This disc carries seven waste tubes and a vent through the 83B open cap of a solvent waste carboy, 2,000 a year. The cap takes a flange 79 to 82 mm across and 4.5 mm thick, flat below, and a 65 mm boss. Ports open upward, about the disc's axis:

- 1/4-28 UNF, radius 25.4 mm, at 60, 90, 270 and 300°; floor 6.4 to 8.5 mm down
- 1/2-20 UNF, radius 22.8 mm, at 131, 180 and 229°; floor 10 to 12 mm down
- 1/4-18 NPT, radius 22.3 mm, at 0°; bending 3.8 N m

Ferrules 4.8 and 8.6 mm across seal on the floors round 3.18 and 6.35 mm tubes, under 290 and 200 N. Nut tips stop 4.2 and 3.9 mm above the floors and centre ferrules lying up to 0.34 and 0.69 mm off. Waste: water, alcohols, acetonitrile; 5 to 50 °C. Smallest NPT core drill: 11.75 mm.

PP suits these liquids. I turn the disc from rod and then cut the ports, since a mould would need eight threaded cores in a thick section.

A height of 13 mm leaves 1.7 mm under the large floors, 11.3 mm down. Shear there is 200 / (π × 8.8 × 1.7) = 4.3 MPa.

The small ports' 5.4 mm core lets a ferrule float 0.30 mm, within the nut's 0.34. Their floors see 290 / 7.3 mm² = 40 MPa, so ferrules bed in and nuts need retightening.

In the large ports a 13 mm relief lets the nut's tip pass the thread's end. A ferrule could lie 2.2 mm off centre there, so a funnel leads it into an 8.8 mm recess.

The vent thread runs right through. Its 11.75 mm core leaves short crests, which PTFE tape must fill. That seal and the bending are still to be tested.

The part in build123d (millimetres):

```python
"""Insert."""

from math import radians, tan
from types import SimpleNamespace as Sizes
from build123d import *

INCH = 25.4
HANGING = (Align.CENTER, Align.CENTER, Align.MAX)
FLANGE_D, FLANGE_H, FLANGE_ROUND = 81, 4.5, 3.2
BOSS_D, INSERT_H, BOSS_ROUND, BOSS_ROOT = 65, 13, 1.5, 1
EDGE_BREAK = 0.3
PORT_CHAMFER = 0.3
SMALL = Sizes(
    tube_d=INCH / 8, d=6.35, pitch=INCH / 28, ring_r=25.4, angles=(60, 90, 270, 300),
    shank=12, head_d=9.4, head_h=10.3, head_edge=0.4, socket_d=5,
    flutes=16, flute_r=1, flute_depth=0.2,
    ferrule_d=4.8, ferrule_h=5, base_h=2.4, nose_d=3.7, ferrule_bore=3.27,
    port_depth=8.4, thread_depth=7, tap_drill=5.4, tube_hole=3.3, floor_lead=0.2,
    socket_depth=8, throat_d=3.4, bore_top=13.5, seat_depth=0.8,
)
LARGE = Sizes(
    tube_d=INCH / 4, d=12.7, pitch=INCH / 20, ring_r=22.8, angles=(131, 180, 229),
    shank=13.3, head_d=16.4, head_h=10, head_edge=0.2, socket_d=11,
    flutes=18, flute_r=1, flute_depth=0.6,
    ferrule_d=8.6, ferrule_h=5.3, base_h=2.9, nose_d=6.9, ferrule_bore=6.47,
    port_depth=11.3, thread_depth=5.4, tap_drill=11.5, tube_hole=6.5, floor_lead=0.3,
    socket_depth=7.5, throat_d=6.6, bore_top=13.5, seat_depth=1.4,
)
RELIEF_D, RELIEF_H, RECESS_D, DRILL_POINT = 13, 4.5, 8.8, 118
FUNNEL_DEPTH = LARGE.thread_depth + RELIEF_H
VENT = Sizes(
    d=13.62, hand_tight=5.8, taper=1 / 16, pitch=INCH / 18, ring_r=22.3, angles=(0,),
    thread_depth=INSERT_H, tap_drill=11.75,  # over the standard's 11.1, so tape fills above the port's short crests
)


def port_places(port):
    """Centres of the ports of one kind, on the insert's underside."""
    return [Vector(port.ring_r, 0).rotate(Axis.Z, angle) for angle in port.angles]


def floor_z(fitting):
    return INSERT_H - fitting.port_depth


def female_r(depth):
    """Radius of a female pipe thread, so far below its mouth."""
    return (VENT.d - depth * VENT.taper) / 2


def point_length(drill_d):
    return drill_d / 2 / tan(radians(DRILL_POINT / 2))


def corner(sketch, *point):
    return sketch.vertices().sort_by_distance(point)[0]


with BuildPart() as insert:
    with BuildSketch(Plane.XZ) as section:
        Polygon((0, 0), (FLANGE_D / 2, 0), (FLANGE_D / 2, FLANGE_H), (BOSS_D / 2, FLANGE_H),
                (BOSS_D / 2, INSERT_H), (0, INSERT_H), align=None)  # flat gasket face below
        fillet(corner(section, FLANGE_D / 2, FLANGE_H), FLANGE_ROUND)
        fillet(corner(section, BOSS_D / 2, FLANGE_H), BOSS_ROOT)
        fillet(corner(section, BOSS_D / 2, INSERT_H), BOSS_ROUND)
        chamfer(corner(section, FLANGE_D / 2, 0), EDGE_BREAK)
    revolve(axis=Axis.Z)
    for port in (SMALL, LARGE):
        with Locations((0, 0, INSERT_H)), Locations(*port_places(port)):
            CounterSinkHole(port.d / 2, port.d / 2 + PORT_CHAMFER, port.thread_depth, 90)
    with Locations((0, 0, INSERT_H)), Locations(*port_places(VENT)):
        CounterSinkHole(female_r(VENT.thread_depth), VENT.d / 2 + PORT_CHAMFER, counter_sink_angle=90)
        Cone(female_r(VENT.thread_depth), female_r(0), VENT.thread_depth, align=HANGING, mode=Mode.SUBTRACT)
    with Locations((0, 0, INSERT_H)), Locations(*port_places(SMALL)):
        Hole(SMALL.tap_drill / 2, SMALL.port_depth)
    with Locations((0, 0, INSERT_H)), Locations(*port_places(LARGE)):
        Hole(RECESS_D / 2, LARGE.port_depth)
        with Locations((0, 0, -LARGE.thread_depth)):
            Cylinder(RELIEF_D / 2, RELIEF_H, align=HANGING, mode=Mode.SUBTRACT)
        with Locations((0, 0, -FUNNEL_DEPTH)):
            Cone(0, LARGE.tap_drill / 2, point_length(LARGE.tap_drill), align=HANGING, mode=Mode.SUBTRACT)
    for port in (SMALL, LARGE):
        with Locations((0, 0, floor_z(port))), Locations(*port_places(port)):
            CounterSinkHole(port.tube_hole / 2, port.tube_hole / 2 + port.floor_lead, counter_sink_angle=90)

result = insert.part
```
